A belt idler runs on two ball bearings whose inner rings, 20.4 mm across, sit on a fixed sleeve with 14.99 mm journals; one of these spacers goes on each end of the sleeve and keeps its bearing from sliding off, so that the wheel can be put into its fork as one unit. From the bearing's outer face, the sleeve ends at 2.5 mm and the fork's cheek stands at 2.6 mm. It does not turn and carries only light side loads from the belt; 1,200 are needed a year.

The spacer must stay on the sleeve by itself while the wheel is handled, so it is a press fit: a 14.96 mm bore on a 14.99 mm journal, 0.03 mm tight. I turn it from C45 steel, which holds that grip in a thin ring, and blacken it.

Its outside is 19 mm, smaller than the inner ring's 20.4, so it bears on the still ring only and cannot rub on the seal or the turning outer ring. That leaves a wall of 2 mm.

The length of 2.5 mm brings it flush with the sleeve's end, so 0.1 mm stays free to the cheek and the unit drops in without force. The ring is bored and parted off the bar, then faced to length in a collet.

The part in OpenSCAD (millimetres):

```openscad
// Idler spacer.

$fn = 96;
eps = 0.01;

CUP_PRESS = 0.03;  // the spacer's bore is this much smaller than the sleeve's journal
MAIN_FACE = 32;
MAIN_FLANGE_T = 1.5;
BEARING_6002 = [15, 32, 9, 20.4];  // bore, outside, width, inner ring
IDLER_COLLAR = 19;
FORK_GAP = 39.2;

module ring(outside, bore, height) {
    difference() {
        cylinder(d = outside, h = height);
        translate([0, 0, -eps])
            cylinder(d = bore, h = height + 2 * eps);
    }
}

IDLER_HALF = MAIN_FACE / 2 + MAIN_FLANGE_T;
IDLER_FACE = IDLER_HALF - 0.5;  // the bearings' outer faces
SLEEVE_END = FORK_GAP / 2 - 0.1;
SLEEVE_JOURNAL = BEARING_6002[0] - 0.01;

ring(IDLER_COLLAR, SLEEVE_JOURNAL - CUP_PRESS, SLEEVE_END - IDLER_FACE);
```
